A motor's front ball bearing must stay in its housing when the shaft is pushed rearward with 490 N. Please design the piece that holds it from behind.

Take the bearing's rear face as z 0. The outer ring is 62 across, and its face reaches in to 52; the shields and inner ring inside that must stay free, as must a shaft collar of 39. The housing's boss ends at z −0.3. Three M4 screws come through it from the front on a 70 circle, equally spaced, and their tips end at z 4. Turning parts start at z 5, and the fixed winding round the piece has a bore of 81. It runs dry inside the motor, near 100 °C. We build 10,000 motors a year, with one keeper each.

The screws come from the front, so this piece has to be the nut. A 4 mm S355 plate gives each M4 thread its full thickness, ends level with the screw tips and leaves 1 mm to the rotor. Aluminium of that thickness would hold the threads less well.

It is a stamped ring, 71 outside with three lobes for the screws. The lobes are trimmed at 80 across, which leaves 0.5 mm to the winding. The 53 mm bore keeps the plate on the outer ring and clear of everything that turns.

Because the boss stands 0.3 back, the screws pull the plate onto the bearing alone. At 1 N m each they clamp it with about 3.6 kN, against a thrust of 490 N. The threads are tapped after stamping, and zinc keeps the plate from rusting.

CAD program (CadQuery, mm):

```python
"""Keeper."""

import cadquery as cq

KEEPER_PCD, KEEPER_D, KEEPER_BORE, KEEPER_LOBE_D, KEEPER_T = 70, 71, 53, 12, 4
KEEPER_M = 4
STATOR_BORE = 79

lobes = (
    cq.Workplane("XY")
    .polarArray(KEEPER_PCD / 2, 90, 360, 3)
    .circle(KEEPER_LOBE_D / 2)
    .extrude(KEEPER_T)
)
envelope = cq.Workplane("XY").circle(STATOR_BORE / 2 + 0.5).extrude(KEEPER_T)

keeper = (
    cq.Workplane("XY")
    .circle(KEEPER_D / 2)
    .extrude(KEEPER_T)
    .union(lobes)
    .intersect(envelope)
    .edges("|Z")
    .filter(lambda e: abs(e.Center().y) > 1)
    .fillet(2)
)

keeper = (
    keeper.faces(">Z")
    .workplane(origin=(0, 0, KEEPER_T))
    .hole(KEEPER_BORE)
    .polarArray(KEEPER_PCD / 2, 90, 360, 3)
    .hole(KEEPER_M)
)

result = keeper
```
